A loudspeaker cabinet, 180 to 230 mm wide and at least 180 mm deep, is carried by its two lower side edges. This piece holds one edge: it bears 75 N from below and keeps the cabinet from sliding sideways. Take the cabinet's side face as datum. A rubber pad, 24 mm wide, 122 mm long and 1.7 mm thick, is bonded on the piece beneath the cabinet. The piece is fixed permanently on top of a 16 mm square steel arm, whose axis runs 10 mm off the middle of the pad's length and whose end lies 1 mm inward of the datum. Other parts of the stand begin 30 mm inward of the datum. Two go on each stand, so 40,000 a year, for indoor use in black.

An angle bent from 2 mm mild steel does both jobs: a 29 mm ledge under the cabinet and a 35 mm upright beside it. The ledge reaches 27 mm inward, which holds the pad and clears the neighbours by 3 mm. Above the pad, 31 mm of upright is left to stop the cabinet.

It is 130 mm deep. Because the arm is off centre, one end overhangs it by 67 mm. About 39 N of the load lies out there and bends the piece with 1.2 N m. A flat 2 mm ledge alone would see 63 MPa and sag; with the upright as a rib the stress is a few MPa.

At this volume a progressive die pays. It asks for a bend with a 2 mm inside radius, 6 mm rounded corners, and a 6 mm pilot hole, which I place over the arm. The piece is plated black together with its arm, after welding.

CAD program (FreeCAD, mm):

```python
"""Jaw. Origin under the middle of the upright's outer face, 2 mm outward of the brief's datum; X points outward."""

import FreeCAD as App
import Part
from FreeCAD import Vector

SLEEVE = 20
JAW_T, JAW_BEND, JAW_LEDGE, JAW_H, JAW_L, JAW_R = 2, 2, 29, 35, 130, 6
DIE_PILOT = 6  # pilot hole, over the arm
PAD_X = -(JAW_LEDGE + JAW_T + JAW_BEND) / 2


def edges_at(shape, *midpoints):
    return [e for e in shape.Edges if any(e.CenterOfMass.isEqual(p, 1e-4) for p in midpoints)]


profile = [(-JAW_LEDGE, 0), (0, 0), (0, JAW_H), (-JAW_T, JAW_H), (-JAW_T, JAW_T), (-JAW_LEDGE, JAW_T)]
points = [Vector(x, JAW_L / 2, z) for x, z in profile]
jaw = Part.Face(Part.makePolygon(points + points[:1])).extrude(Vector(0, -JAW_L, 0))

jaw = jaw.makeFillet(JAW_BEND + JAW_T, edges_at(jaw, Vector(0, 0, 0)))
jaw = jaw.makeFillet(JAW_BEND, edges_at(jaw, Vector(-JAW_T, 0, JAW_T)))
corners = edges_at(
    jaw,
    Vector(-JAW_T / 2, -JAW_L / 2, JAW_H),
    Vector(-JAW_T / 2, JAW_L / 2, JAW_H),
    Vector(-JAW_LEDGE, -JAW_L / 2, JAW_T / 2),
    Vector(-JAW_LEDGE, JAW_L / 2, JAW_T / 2),
)
jaw = jaw.makeFillet(JAW_R, corners)
jaw = jaw.cut(Part.makeCylinder(DIE_PILOT / 2, JAW_T, Vector(PAD_X, SLEEVE / 2, 0)))

result = jaw
Part.show(result)
```
